Two guard frames meet at the front of a robot cell, and one part must hold them together in line. Forty a year are needed.

Where they meet, two aluminium posts of 40 × 40 mm stand side by side, touching. Each has an 8 mm slot down the middle of its front face, so the slots are 40 mm apart. Their front faces are free from the top of a deck to the posts' ends, 760 mm above it. M5 nuts can be put into the slots at any height, and our usual M5 × 12 screws suit a part 4 mm thick.

The worst load is a person leaning on the outer frame with 300 N. That frame has feet only at its far side, so about 150 N of its weight hangs here as well. It reaches 815 mm out from this joint, and two straps hold it to the other frame at the rear, 1200 mm behind. The joint is at eye level in full view, and the crack between the posts should not show. The frames must come apart again for transport.

A flat plate over both posts pulls their faces into one plane and hides the crack. I make it 80 mm wide, exactly as wide as the pair, and 760 mm high, from the deck to the top of the posts.

It is 4 mm thick to suit the standard screws. Ten of them hold it, in five pairs 40 mm apart, at 70, 275, 480, 685 and 740 mm above the deck. A person who leans on the outer frame's far end also twists the joint: 300 N × 815 mm, over the 1200 mm to the rear straps, is 204 N sideways. Even if one pair took it all, 300 N front to back, 204 N sideways and 150 N down make 393 N through each of its two screws in turn, which is little for an M5. Only friction keeps the nuts from sliding down the slots: tightened to 3 N m, each screw clamps with about 3 kN and so holds some 450 N.

The plate is laser-cut from 5052 aluminium and anodised, so it looks like the posts. The 5.5 mm holes leave a little play, and the nuts slide along the slots, so it fits without drilling the posts. Undoing ten screws frees the frames at this side.

CAD program (CadQuery, mm):

```python
"""Joining plate. y points up from the deck, and z outward from the posts' faces; HEIGHT, DECK and JOINING_SCREWS_Z are heights above the floor."""

import cadquery as cq

BOTH = (-1, 1)
CLEAR = {3: 3.4, 4: 4.5, 5: 5.5, 6: 6.6, 8: 9.0, 10: 11.0}  # ISO 273 medium
HEIGHT = 1900
DECK = 1140
PROFILE = 40
HALF = PROFILE / 2
JOINING_SCREWS_Z, JOINING_T = (1210, 1415, 1620, 1825, 1880), 4

GUARD_H = HEIGHT - DECK
JOINING_SCREWS = [(s * HALF, z - DECK) for z in JOINING_SCREWS_Z for s in BOTH]

result = (
    cq.Workplane("XY")
    .box(2 * PROFILE, GUARD_H, JOINING_T, centered=(True, False, False))
    .edges("|Z")
    .fillet(2)
    .workplane(origin=(0, 0, 0))
    .pushPoints(JOINING_SCREWS)
    .circle(CLEAR[5] / 2)
    .cutThruAll()
)
```
